- Carries a shaker's table and is itself carried round a 25 mm circle by five crank pins, at up to 550 rpm.
- Datum: centre of the underside.
- Centre pin: rigid bearing, 32 mm outside, 9 mm high. Four more at x ±150, y ±150: bearings in rubber cushions, 40 mm outside, 10.5 mm high.
- All enter from below and are kept in by rings 58 mm across, each with three M4 screws on a 49 mm circle at 90°, 210° and 330°.
- Pins are 15 mm, with circlips, and end 11.2 mm above the datum.
- A 4 mm table, 420 mm wide, lies on top and will copy any openings.
- Loads: 100 N of flasks; 580 N sideways at the centre bearing, turning with the crank.
- A hand with a cloth must reach the drip tray below.
- Splashes, 65 °C. One per machine, 400 a year.

Since the pins end 11.2 mm up, 12 mm plate keeps them 0.8 mm clear of the table. Every kilogram costs 41.5 N at 550 rpm, so I use aluminium 6061-T6 and cut four triangular windows. They save about 1.5 kg, leaving 2.5 kg, and let a hand through to the drip tray. Diagonal spokes 51 mm wide remain between the centre bearing and the corners.

The plate is 360 mm square; its 30 mm corner radii are concentric with the outer bearings. Outline and windows are laser cut. That leaves sharp edges, which can cut the hand that wipes the drip tray, so the outline and all four windows have a 0.3 mm chamfer on both faces. The hand passes the table's windows too, and I ask the table's designer for the same chamfer there. The five seats are then milled in one set-up, so their spacing does not depend on re-clamping.

The load turns round the centre bearing's outer ring and would make a loose ring creep. Its seat is therefore 0.025 mm under size. The other four seats are 40 mm for the cushions. Each seat ends at a lip with a 27 mm hole, which clears pin and circlip. M4 threads take the retaining rings and eight table screws.

The model, in build123d:

```python
"""Carrier."""

from math import cos, radians, sin
from build123d import *

SPREAD = 150
CRANK_GRID = [(0, 0)] + [(x, y) for x in (-SPREAD, SPREAD) for y in (-SPREAD, SPREAD)]
RACE = 32
BEARING_W = 9
SEAT_D = CARRIER_SEAT = RACE - 0.025  # N7 with retaining compound: the load turns round the outer rings, and warm aluminium lets go
LIP_D = 27
CARRIER_T = 12
CARRIER_W = 360
EDGE_BREAK = 0.3  # on cut edges that a hand meets
CUSHION_D = 40
CUSHION_T = 1.5
RETAINER_BOLTS = [(24.5 * cos(radians(a)), 24.5 * sin(radians(a))) for a in (90, 210, 330)]
TABLE_BOLTS = [p for a in (-75, 75) for b in (-160, 160) for p in ((a, b), (b, a))]
UP = (0, 0, 1)
STANDING = (Align.CENTER, Align.CENTER, Align.MIN)


def on(point, way=UP):
    """A place at point whose z axis points along way."""
    return Location(Plane(point, z_dir=way))


def drill(points, d, depth, way=UP):
    """Holes in the part being built, from each point along way."""
    with Locations(*[on(p, way) for p in points]):
        Cylinder(d / 2, depth, align=STANDING, mode=Mode.SUBTRACT)


def windows():
    """Four openings in carrier and table, through which the drip tray is rinsed and wiped."""
    with BuildSketch() as window:
        Polygon((36, 0), (144, -108), (144, 108), align=None)
        fillet(window.vertices(), 10)
    with BuildSketch() as four, PolarLocations(0, 4):
        add(window.sketch)
    return four.sketch


def retainer_screws():
    return [(x + u, y + v) for x, y in CRANK_GRID for u, v in RETAINER_BOLTS]


def carrier_blank():
    with BuildPart() as blank:
        with BuildSketch():
            RectangleRounded(CARRIER_W, CARRIER_W, CARRIER_W / 2 - SPREAD)
            add(windows(), mode=Mode.SUBTRACT)
        extrude(amount=CARRIER_T)
        chamfer(blank.edges().filter_by(Plane.XY), EDGE_BREAK)  # outline and windows, on both faces
        drill(CRANK_GRID, LIP_D, CARRIER_T)
    return blank.part


with BuildPart() as carrier:
    add(carrier_blank())
    drill(CRANK_GRID[:1], CARRIER_SEAT, BEARING_W)
    drill(CRANK_GRID[1:], CUSHION_D, BEARING_W + CUSHION_T)
    drill(TABLE_BOLTS + retainer_screws(), 4, CARRIER_T)

result = carrier.part
```
